- Purpose: stops a robot's turning base once, if the control fails at full speed and load. It is then thrown away.
- Energy to take: 9 kJ, along its axis.
- The lever that hits it may be pushed with 200 kN at most.
- It stands on a cast post, on a flat face with one M12 thread, 23 mm deep.
- From that face to the resting lever there are 108 mm. The last 8 mm are a soft push-in cap, bought to suit the part.
- The lever swings about a pivot 275 mm from the tube's axis, so it tilts as it pushes. On one side, 4.6 mm of the tube's width stand out beside it.
- In normal use the lever only taps the cap.
- Must be changed with hand tools.
- Indoors, damp, 0 to 55 °C.
- Two in each robot, 800 a year.

9 kJ within 100 mm and under 200 kN calls for a nearly constant force. A spring would throw the arm back, and a rubber block peaks at the end. A steel tube that folds does neither.

S235 is soft and folds without cracking. With 50 mm outside and 42 bore the wall has 578 mm². At about 260 MPa while folding that is 150 kN, and 65 mm of folding takes 9.8 kJ, less 0.4 kJ for the thinner open end. The hollow part is 94 mm long, so 29 mm are left for the packed folds. The folding force is an estimate and needs a press test. The test must push with a lever of the same reach and place: it tilts by about 13° over the 65 mm, so one side folds 6 mm more than the middle and has only 23 mm left for its packed folds, and a strip of the rim isn't pushed directly.

A plain straight tube would pass the lever's limit of 200 kN at its first fold. So thick a wall is squashed by about 5% before it folds, and S235 then bears about 380 MPa, which makes 220 kN. The outside is therefore turned down to 48 mm over the last 12 mm at the open end. The first fold starts there, on 424 mm² and at about 160 kN. This end folds by about 9 mm at 110 kN instead of 150, so 65 mm of folding still take 9.4 kJ. Each later fold starts in a wall that the one before has already bent, and so should need less than 220 kN. The press test must show that these folds stay under 200 kN too.

The foot is a solid 6 mm, so the tube folds above it and the thread isn't torn. An M12 spigot, 20 mm long, is turned in one with the tube. Until a crash it only holds the piece in place. The crash pushes the foot onto the post, but by the end of the folding the tilted lever also pushes sideways, with about 35 kN. Friction under the foot takes about 22 kN of that, which leaves 13 kN to the spigot. Its relief, 9.4 mm thick, shears at about 15 kN. That is close, so in the press test the tube must be screwed to a face like the post's, to show that the spigot holds.

Turning from bar gives an even wall, which the force depends on. Zinc keeps rust from thinning it.

CAD program (build123d, mm):

```python
"""Crush tube. Folds up by 65 mm at about 150 kN, which takes the 9 kJ of the robot's turning base at full load, reach and speed. Its thinner end folds first, at about 160 kN. It is changed after a crash."""

import math
from build123d import *

PITCH = {3: 0.5, 4: 0.7, 5: 0.8, 6: 1, 8: 1.25, 10: 1.5, 12: 1.75, 16: 2, 20: 2.5, 24: 3}
CRUSH_TUBE = (42, 50, 100)
CRUSH_FOOT = 6
CRUSH_END = (48, 12)  # outside and length of the thinner open end, where the first fold starts
CRUSH_STUD = (12, 20)
THREAD_RELIEF = 4
HERE = Location()
SIDE = Plane.XZ.location


def corners(points):
    """For each corner (x, y, radius): where its rounding starts, its middle and its end; a sharp corner is one point."""
    out = []
    for before, here, after in zip([points[-1], *points], points, [*points[1:], points[0]]):
        p = Vector(*here[:2])
        if len(here) == 2:
            out.append([p])
            continue
        a, b = (Vector(*before[:2]) - p).normalized(), (Vector(*after[:2]) - p).normalized()
        half = math.acos(a.dot(b)) / 2
        leg = here[2] / math.tan(half)
        out.append([p + a * leg, p + (a + b).normalized() * (here[2] / math.sin(half) - here[2]), p + b * leg])
    return out


def profile(points):
    """A face inside the corners (x, y) or (x, y, radius)."""
    spots = corners(points)
    arcs = [Edge.make_three_point_arc(*s) for s in spots if len(s) == 3]
    lines = [Edge.make_line(a[-1], b[0]) for a, b in zip(spots, [*spots[1:], spots[0]]) if (a[-1] - b[0]).length > 1e-6]
    return Face(Wire(arcs + lines))


def turned(points, at=HERE):
    """A revolve of the corners (r, z) about Z."""
    return Solid.revolve(profile(points).moved(SIDE), 360, Axis.Z).moved(at)


def disc(d, z0, z1, at=HERE):
    return Solid.make_cylinder(d / 2, abs(z1 - z0), Plane.XY.offset(min(z0, z1))).moved(at)


def revolved(outside, inside=None):
    """A turned piece from its outer and inner profile (r, z), each with z rising."""
    return turned(outside + (inside[::-1] if inside else [(0, outside[-1][1]), (0, outside[0][1])]))


def stud_profile(d, pitch, long):
    """A turned thread below z = 0, with a lead-in and a relief."""
    r, root = d / 2, d / 2 - 0.75 * pitch
    return [(root, -long), (r, 1 - long), (r, -THREAD_RELIEF), (root, -THREAD_RELIEF), (root, 0)]


CRUSH_PROFILE = [*stud_profile(CRUSH_STUD[0], PITCH[CRUSH_STUD[0]], CRUSH_STUD[1]), (CRUSH_TUBE[1] / 2, 0), (CRUSH_TUBE[1] / 2, CRUSH_TUBE[2] - CRUSH_END[1]),
                 (CRUSH_END[0] / 2, CRUSH_TUBE[2] - CRUSH_END[1]), (CRUSH_END[0] / 2, CRUSH_TUBE[2])]

with BuildPart() as tube:
    add(revolved(CRUSH_PROFILE))
    add(disc(CRUSH_TUBE[0], CRUSH_FOOT, CRUSH_TUBE[2]), mode=Mode.SUBTRACT)

result = tube.part
```
